When a pool robot's pump stops, this flap has to fall over the inlet and keep the dirt in the basket; suction lifts it again, up to 60 degrees. The inlet's mouth is 22 mm long and 144 mm wide, with a flat rim 2 mm thick. From the middle of the mouth, with x forward, a shelf level with the rim runs forward to x = 16.4. It carries four 3 mm pegs at x = 14, y = ±18 and ±54. Their ends are formed into 5.2 mm heads, 3 mm above the shelf, once the flap is on. The basket's front wall, with the mesh on its inside, stands at x = 18.6. As the robot leaves the pool, some 100 mm of water and debris can rest on the flap. It works in chlorinated water with sand and leaves, and 20,000 are made each year.

A hinge with a pin would clog with sand, so the flap bends instead. TPE does that for many cycles and can be injection moulded with thick and thin places in one shot.

The sheet is 1.5 mm thick. Along the pegs it thickens to 3 mm, which fills the height under their heads and clamps the root. Three ribs across the mouth stand 1.3 mm above the sheet, so the load of water doesn't push the flap down into the inlet. They stop at x = 4 and the root begins at x = 10.5. The 6.5 mm of plain sheet between them is the hinge.

The flap reaches x = -14 and y = ±75, so it covers the whole rim and about 1 mm beyond. Its front edge ends at x = 18, about 0.6 mm short of the basket's mesh. The peg holes are 3.1 mm, an easy fit by hand.

CAD program (FreeCAD, mm):

```python
"""Inlet flap. Suction lifts it off the inlet's rim; its origin is in the middle of the inlet's mouth, level with the rim."""

import math
import FreeCAD as App
import Part
from FreeCAD import Vector

DRAFT = 0.6
INLET_LONG = 22
INLET_WIDE = 144
FLAP_THICK = 1.5
PEG_X = 17
PEGS = (-54, -18, 18, 54)
PEG_D = 3
FLAP_ROOT = 3


def lean(depth, draft=DRAFT):
    """How far a drafted wall moves over that depth."""
    return abs(depth) * math.tan(math.radians(draft))


def outline(x0, x1, y0, y1, z, r=0):
    """A rectangle at z, its corners rounded to r."""
    if not r:
        return Part.makePolygon([Vector(x0, y0, z), Vector(x1, y0, z), Vector(x1, y1, z),
                                 Vector(x0, y1, z), Vector(x0, y0, z)])
    up = Vector(0, 0, 1)
    return Part.Wire([
        Part.makeLine(Vector(x0 + r, y0, z), Vector(x1 - r, y0, z)),
        Part.makeCircle(r, Vector(x1 - r, y0 + r, z), up, 270, 360),
        Part.makeLine(Vector(x1, y0 + r, z), Vector(x1, y1 - r, z)),
        Part.makeCircle(r, Vector(x1 - r, y1 - r, z), up, 0, 90),
        Part.makeLine(Vector(x1 - r, y1, z), Vector(x0 + r, y1, z)),
        Part.makeCircle(r, Vector(x0 + r, y1 - r, z), up, 90, 180),
        Part.makeLine(Vector(x0, y1 - r, z), Vector(x0, y0 + r, z)),
        Part.makeCircle(r, Vector(x0 + r, y0 + r, z), up, 180, 270),
    ])


def slab(x0, x1, y0, y1, z0, z1, r=0, draft=DRAFT):
    """A block with that plan at z0, narrowing toward z1."""
    plan = outline(x0, x1, y0, y1, z0, r)
    if not draft:
        return Part.Face(plan).extrude(Vector(0, 0, z1 - z0))
    d = lean(z1 - z0, draft)
    end = outline(x0 + d, x1 - d, y0 + d, y1 - d, z1, r - d if r else 0)
    return Part.makeLoft([plan, end], True, True)


flap = slab(-INLET_LONG / 2 - 3, PEG_X + 1, -INLET_WIDE / 2 - 3, INLET_WIDE / 2 + 3, 0, FLAP_THICK, r=4, draft=0)
flap = flap.multiFuse([slab(10.5, PEG_X + 0.5, -INLET_WIDE / 2, INLET_WIDE / 2, 1, FLAP_ROOT, r=2)]
                      + [slab(-12, 4, y - 0.7, y + 0.7, 1, 2.8) for y in (-37, 0, 37)]).removeSplitter()
flap = flap.cut([Part.makeCylinder((PEG_D + 0.1) / 2, FLAP_ROOT, Vector(PEG_X - 3, y, 0)) for y in PEGS])

result = flap.removeSplitter()
Part.show(result)
```
